On the back of a motorised pipette, one key starts tip ejection. Its switch sits deep inside, on the far side of the frame. We need 5,000 keys a year.

All distances run rearward from the switch plunger's free end, on its axis.

- Plunger: 3.5 mm diameter, 3.5 mm out of the switch body, travel 0.25 mm, up to 4 N.
- A motor magnet spins 3.5 mm below the axis, as far as 4.4 mm.
- Frame wall: from 5.7 to 8.2 mm, with a 6 mm hole on the axis.
- Rear shell: outer face at 19.3 mm on the axis, sloping to 18.8 mm by the opening's upper edge. Its inner face is at 17.7 mm by the opening's lower edge and 16.8 mm by the upper one.
- Shell opening: round-ended, 13.5 mm wide and 10.5 mm high, centred on the axis.
- The shell is fitted over the key and must keep it in.
- The user's index finger rests on the shell just above and mustn't work the key by accident.
- Wiped with 70% ethanol; never autoclaved.

The switch lies 19.3 mm behind the skin, so this key is a small cap on a long stem. Moulding makes both in one piece, and PC-ABS is enough for 4 N and no steam.

The stem is 19.4 mm long and 5.3 to 5.7 mm thick. It passes the frame's hole with about 0.25 mm round it, which steadies it, and clears the magnet by 0.8 mm. Its end takes 2.7 mm of the plunger in a 3.6 mm bore and stops 0.8 mm short of the switch body.

A core runs up the stem to the cap's face. That leaves walls of 1.3 to 1.65 mm beyond the socket, close to the 1.5 mm face; a solid stem would leave a sink mark where the finger presses.

The cap is 13 × 10 mm, about 0.3 mm clear of the opening, and 0.5 mm at the lower edge, where only its rounded rim reaches into the shell. Its face lies about 1.1 mm below the skin at the middle, because the skin slopes: by the upper edge, next to the resting finger, that leaves about 0.6 mm. With the face 0.5 mm further out, only 0.1 to 0.2 mm would be left there; a soft fingertip bulges further than that into the opening and could work the key by accident. Two lugs reach 0.75 mm behind the shell, above and below, and keep the key in.

CAD program (OpenSCAD, mm):

```openscad
// Eject key, placed as in the pipette: y runs rearward from the pipette's axis, z up from the tips' ends.
// The switch plunger's free end is at y = -0.6, z = 230.5.

$fn = 96;

DRAFT = 1;
EJECT_KEY_Y0 = 14.7;  // the cap's inner end; its face is at EJECT_KEY_Y1
EJECT_KEY_Y1 = 17.6;  // 0.6 mm below the skin by the opening's upper edge, where the finger rests
EJECT_KEY_Z = 230.5;
EJECT_KEY_W = 13;
EJECT_KEY_H = 10;
CASE_Y = 7.6;
SWITCH_H = 7;
PLUNGER_D = 3.5;
SOCKET = 2.7;

plunger = SWITCH_H - CASE_Y;
ceiling = EJECT_KEY_Y1 - 1.5;
edge_r = 1.2;
eps = 0.01;

// The key is drawn around its own axis, with depth y as the height.

// A round boss or hole from depth y0 to y1, tapering from d0 to d1.
module peg(y0, y1, d0, d1) {
    translate([0, 0, y0])
        cylinder(h = y1 - y0, d1 = d0, d2 = d1);
}

// A slot that is width x height at depth y0 and narrows toward y1.
module slot(width, height, y0, y1) {
    hull()
        for (side = [-1, 1])
            translate([side * (width - height) / 2, 0, 0])
                peg(y0, y1, height, height - 2 * (y1 - y0) * tan(DRAFT));
}

// Half the section of a round end: a drafted wall with a rounded front edge.
module end_profile(r, h) {
    cy = h - edge_r;
    cx = r - cy * tan(DRAFT) - edge_r / cos(DRAFT);
    steps = 24;
    polygon(concat(
        [[0, 0], [r, 0]],
        [for (i = [0:steps])
            let (a = DRAFT + (90 - DRAFT) * i / steps)
            [cx + edge_r * cos(a), cy + edge_r * sin(a)]],
        [[0, h]]
    ));
}

module cap() {
    translate([0, 0, EJECT_KEY_Y0])
        hull()
            for (side = [-1, 1])
                translate([side * (EJECT_KEY_W - EJECT_KEY_H) / 2, 0, 0])
                    rotate_extrude()
                        end_profile(EJECT_KEY_H / 2, EJECT_KEY_Y1 - EJECT_KEY_Y0);
}

module key() {
    difference() {
        union() {
            difference() {
                union() {
                    cap();
                    // lugs behind the shell keep it in
                    translate([-2.6 / 2, -(EJECT_KEY_H + 2) / 2, EJECT_KEY_Y0])
                        cube([2.6, EJECT_KEY_H + 2, 1.1]);
                }
                slot(EJECT_KEY_W - 2.2, EJECT_KEY_H - 2.2, EJECT_KEY_Y0 - eps, ceiling);
            }
            peg(plunger - SOCKET, ceiling + eps, 5.3, 5.7);
        }
        peg(plunger - SOCKET - eps, plunger, PLUNGER_D + 0.1, PLUNGER_D + 0.1);
        peg(plunger - eps, ceiling, 2.8, 2.4);
    }
}

translate([0, 0, EJECT_KEY_Z])
    rotate([-90, 0, 0])
        key();
```
